The fixed side of a robot's left gripper is split, so that its servo can be put in; this is the front piece. Take the jaw's axis as the origin, with x outward, z up, and depth forward from the hand's middle. The servo's 35 mm square front lies at depth 18.5 mm, with M2.5 threads at x and z of ±14 mm. In the same plane, the wrist hub has M2.5 threads at x ±8.5, z 21.5. The jaw's 25 mm boss turns about the axis, and its cheek begins at depth 22 mm. The rear piece of the palm meets this one at depth 15 mm and takes 2.2 mm tapping screws at x −23.5, z −23 and at x −20.5, z −46. The jaw closes against a fingertip at x −8, z −60 to −51. The gripper lifts 0.5 kg and can press with 64 N. 150 a year.

Only 3.5 mm lie between servo and jaw, so over the servo I make a plate 3 mm thick, 0.5 mm clear of the jaw. A 26 mm hole lets the jaw's boss through with 0.5 mm all round.

Beside and below the servo there is more depth. There the piece thickens to 6.5 mm, back to the joint with the rear piece, and forms the front of a curved finger. The finger bows away from the jaw and returns to a flat tip 9 mm high, so the closed gripper can hold a handle in its loop or a thin object at the tip.

Five countersunk M2.5 screws hold the plate, two in the hub and three in the servo. The servo's fourth corner is left out, because the plate is cut off at a slant there. Two tapping screws with sunk heads pull the finger's halves together.

PA12 powder suits the curved outline and the changing thickness, and needs no tool for a handed part.

The part in CadQuery (millimetres):

```python
"""Left palm plate. The origin is on the jaw's axis, in the hand's middle; y points backward, so the brief's depths are -y."""

import cadquery as cq

SCREW = 2.5
CLEAR = 2.9
SINK = 2.24
TAPPING_CLEAR = 2.6
TAPPING_HEAD = 4.7
SERVO = 35
SERVO_LENGTH = 37
SERVO_OUTPUT = 24
SERVO_FACE_HOLE = 14
HUB_LOW, PALM_TOP, PALM_SCREW = 18, 28, (8.5, 21.5)
PALM_PLATE = 3
FINGER_SPLIT = -15
JAW_TIP = (-8, -60)
PALM_LIP = -13  # the finger's lip under the servo ends here, while it is still over 1 mm thick
PALM_HOLES = ((-23.5, -23), (-20.5, -46))

PALM_Y = SERVO_LENGTH / 2
OUTER_Y = PALM_Y + PALM_PLATE


def palm_body():
    """The palm's outline between two depths, less the room for hub and servo."""
    x, z = JAW_TIP
    room = PALM_Y + FINGER_SPLIT
    left, low = -SERVO / 2 - 0.3, -HUB_LOW - 0.5
    return (
        cq.Workplane("XZ", origin=(0, FINGER_SPLIT, 0))
        .moveTo(-6, -HUB_LOW)
        .lineTo(12, -HUB_LOW)
        .lineTo(SERVO / 2, -12.5)
        .lineTo(SERVO / 2, PALM_TOP)
        .lineTo(-14, PALM_TOP)
        .spline(
            [(-19, 27), (-25, 22), (-29.5, 8), (-30, -15), (-27.5, -38), (-20.5, -53), (x, z)],
            includeCurrent=True,
        )
        .lineTo(x, z + 9)
        .spline(
            [(-14.5, -46), (-17, -36), (-16.5, -26), (-12.5, -19.5), (-6, -HUB_LOW)],
            includeCurrent=True,
        )
        .close()
        .extrude(OUTER_Y + FINGER_SPLIT)
        .moveTo(left, low)
        .rect(30 - left, 30 - low, centered=False)
        .cutBlind(room)
        .moveTo(PALM_LIP, -HUB_LOW - 4)
        .rect(30 - PALM_LIP, HUB_LOW + 4, centered=False)
        .cutBlind(room)
    )


def palm_places():
    """The flat screws through the palm into the wrist hub and the servo."""
    x, z = PALM_SCREW
    corner = SERVO_FACE_HOLE
    return [(-x, z), (x, z), (-corner, -corner), (corner, corner), (-corner, corner)]


def palm_plate():
    head_depth = OUTER_Y + FINGER_SPLIT - 3.5
    return (
        palm_body()
        .copyWorkplane(cq.Workplane("XZ", origin=(0, -OUTER_Y, 0)))
        .pushPoints([(0, 0)])
        .hole(SERVO_OUTPUT + 2)
        .pushPoints(palm_places())
        .cskHole(CLEAR, SINK * SCREW, 90)
        .pushPoints(PALM_HOLES)
        .cboreHole(TAPPING_CLEAR, TAPPING_HEAD, head_depth)
    )


result = palm_plate()
```
